This strut steers a lifting arm in a pallet truck: it joins a fixed pin to a pin in the middle of the arm, 50 mm away, and so makes the arm's end rise in a straight line. Both pins are 16 mm, and each turns in a pressed-in bronze bush, 20 mm outside and 12 long, which must stand slightly proud so that bronze and not steel rubs on the neighbours at either side. The strut swings from 19° to 68° above horizontal under a compression of 8.1 kN at the lowest angle, and the floor lies 18 mm below the fixed pin; 2,400 a year.

With only 50 mm between centres the strut cannot buckle, so the bushes set its size. An outline 28 wide with round ends leaves 4 mm round each 20 mm seat, and it clears the floor by 4 mm at any angle.

Beside a seat the section is 8 × 11.5 = 92 mm². Even if all 8.1 kN passed there it would see 88 MPa. The bush carries 8,100 / (16 × 12) = 42 MPa at slow speed.

The link is laser-cut from 12 mm S355 and ground to 11.5. The 12 mm bushes then stand 0.25 proud on each face.

The distance between the seats decides how straight the arm's end rises, so both are drilled and reamed in one jig. A 0.5 lead-in on one face starts the bushes. The link is symmetrical end to end and fits either way round.

The model, in FreeCAD:

```python
"""Stay link."""

import FreeCAD as App
import Part
from FreeCAD import Vector

LEAD_IN = 0.5
ARM = 100
LINK_T = 12
GRIND = 0.25  # the link is cut from plate as thick as its bushes are long, and ground by this on both faces
LINK_GROUND, LINK_FACE = LINK_T - 2 * GRIND, LINK_T - GRIND
BUSH_OD = 20
EYE = 14


def sink(body, tool, places):
    """Cuts a hole, drawn from z = 0 downward, at each place."""
    return body.cut([tool.translated(place) for place in places])


def seat(d, depth):
    """A reamed or bored through hole with a lead-in."""
    bore = Part.makeCylinder(d / 2, depth - LEAD_IN, Vector(0, 0, -depth))
    lead_in = Part.makeCone(d / 2, d / 2 + LEAD_IN, LEAD_IN, Vector(0, 0, -LEAD_IN))
    return bore.fuse(lead_in)


x_end = ARM / 2
outline = Part.Wire([
    Part.LineSegment(Vector(0, -EYE, GRIND), Vector(x_end, -EYE, GRIND)).toShape(),
    Part.Arc(Vector(x_end, -EYE, GRIND), Vector(x_end + EYE, 0, GRIND), Vector(x_end, EYE, GRIND)).toShape(),
    Part.LineSegment(Vector(x_end, EYE, GRIND), Vector(0, EYE, GRIND)).toShape(),
    Part.Arc(Vector(0, EYE, GRIND), Vector(-EYE, 0, GRIND), Vector(0, -EYE, GRIND)).toShape(),
])
link = Part.Face(outline).extrude(Vector(0, 0, LINK_GROUND))
link = sink(link, seat(BUSH_OD, LINK_GROUND), [Vector(x, 0, LINK_FACE) for x in (0, ARM / 2)])

result = link.removeSplitter()
Part.show(result)
```
